A drag chain with a robot's cables rolls back and forth beside its front-to-back axis, and this part carries the chain's lower run. The axis stands on two plates 15 mm thick, which reach from 0 to 195 mm and from 443 to 753 mm, measured from the front. Their edges have M5 threads at 18, 170, 465 and 570 mm, 7.5 mm below the top. The chain is 52 mm wide and 26 mm high, and runs 44 mm out from those edges. Its fixed end has two M4 threads 40 mm apart, 550 mm from the front, and its bend travels between -5 and 295 mm. With cables it weighs about 1.5 kg. A warm melter wall stands 96 mm out from the plates. The yearly number is 120.

What is asked for is a long, light tray that bridges the 248 mm gap between two plates. One strip of 3 mm 5052 aluminium does it, laser cut, bent twice and anodised. This alloy bends without cracking.

The shelf is 590 mm long, so it supports almost the whole lower run even with the bend at the front, and it ends behind the chain's fixed end. It is 77 mm wide, 19 mm short of the melter. The outer lip stands 24 mm high, 4 mm from the chain. It keeps the chain from wandering off and stiffens the shelf across the gap.

On the inner side a flange hangs 23 mm down over the plates' edges and takes four M5 screws. Their holes start less than 2 mm from the bend and would be pulled oval, so they are drilled after bending. Two 4.5 mm holes hold the chain's end from below.

CAD program (FreeCAD, mm):

```python
"""Chain shelf. x = 0 is the plates' edges, with the chain toward -x; y = 0 lies 30 mm behind the front plate's front end; z = 0 is the plates' top."""

import math
import FreeCAD as App
import Part
from FreeCAD import Vector

STAND_X = 217.5
PLATE_T = 15
MODULE_PITCH = 125
FRONT_PLATE = (-30, 165)
SHELF_W, SHELF_END, SHELF_LIP, SHELF_T, SHELF_YS = 77, 560, 24, 3, (-12, 140, 435, 540)
MOD_W = 100
Y_CHAIN = (52, 26, 25, 70, 325, 350)
Y_CHAIN_AT = (61, 205)
CHAIN_SCREW_IN = 10
NX = Vector(-1, 0, 0)
UP = Vector(0, 0, 1)
CLEAR = {4: 4.5, 5: 5.5}  # clearance holes


def holes(d, points, way, depth):
    """Cutters for holes from points along way."""
    return [Part.makeCylinder(d / 2, depth, p, way) for p in points]


def bend(centre, r, start, end):
    """An arc in the XZ plane between two angles, from +x toward +z."""
    angles = [math.radians(a) for a in (start, (start + end) / 2, end)]
    return Part.Arc(*[centre + Vector(r * math.cos(a), 0, r * math.sin(a)) for a in angles]).toShape()


def strip(y):
    """The section of the bent sheet at y, with the inside radius SHELF_T."""
    inner, outer = SHELF_T, 2 * SHELF_T
    lip = Vector(-SHELF_W + outer, y, outer)
    flange = Vector(-outer, y, -inner)
    bottom = -PLATE_T - 8
    return Part.Face(Part.Wire([
        Part.makeLine(Vector(-SHELF_W, y, SHELF_LIP), lip + Vector(-outer, 0, 0)),
        bend(lip, outer, 180, 270),
        Part.makeLine(lip + Vector(0, 0, -outer), flange + Vector(0, 0, inner)),
        bend(flange, inner, 90, 0),
        Part.makeLine(flange + Vector(inner, 0, 0), Vector(-SHELF_T, y, bottom)),
        Part.makeLine(Vector(-SHELF_T, y, bottom), Vector(0, y, bottom)),
        Part.makeLine(Vector(0, y, bottom), flange + Vector(outer, 0, 0)),
        bend(flange, outer, 0, 90),
        Part.makeLine(flange + Vector(0, 0, outer), lip + Vector(0, 0, -inner)),
        bend(lip, inner, 270, 180),
        Part.makeLine(lip + Vector(-inner, 0, 0), Vector(-SHELF_W + SHELF_T, y, SHELF_LIP)),
        Part.makeLine(Vector(-SHELF_W + SHELF_T, y, SHELF_LIP), Vector(-SHELF_W, y, SHELF_LIP)),
    ]))


def chain_screws(chain, lower):
    """The two screws in an end link: along the chain from the bend's centre, and across."""
    return [(CHAIN_SCREW_IN - chain[4 if lower else 5], side * (chain[0] / 2 - 6)) for side in (-1, 1)]


SHELF_X = STAND_X - (MODULE_PITCH + MOD_W) / 2

shelf = strip(FRONT_PLATE[0]).extrude(Vector(0, SHELF_END - FRONT_PLATE[0], 0))
cutters = holes(CLEAR[5], [Vector(0, y, -PLATE_T / 2) for y in SHELF_YS], NX, SHELF_T)
cutters += holes(CLEAR[4], [Vector(Y_CHAIN_AT[0] + u - SHELF_X, Y_CHAIN_AT[1] - s, 0) for s, u in chain_screws(Y_CHAIN, True)], UP, SHELF_T)

result = shelf.cut(cutters)
Part.show(result)
```
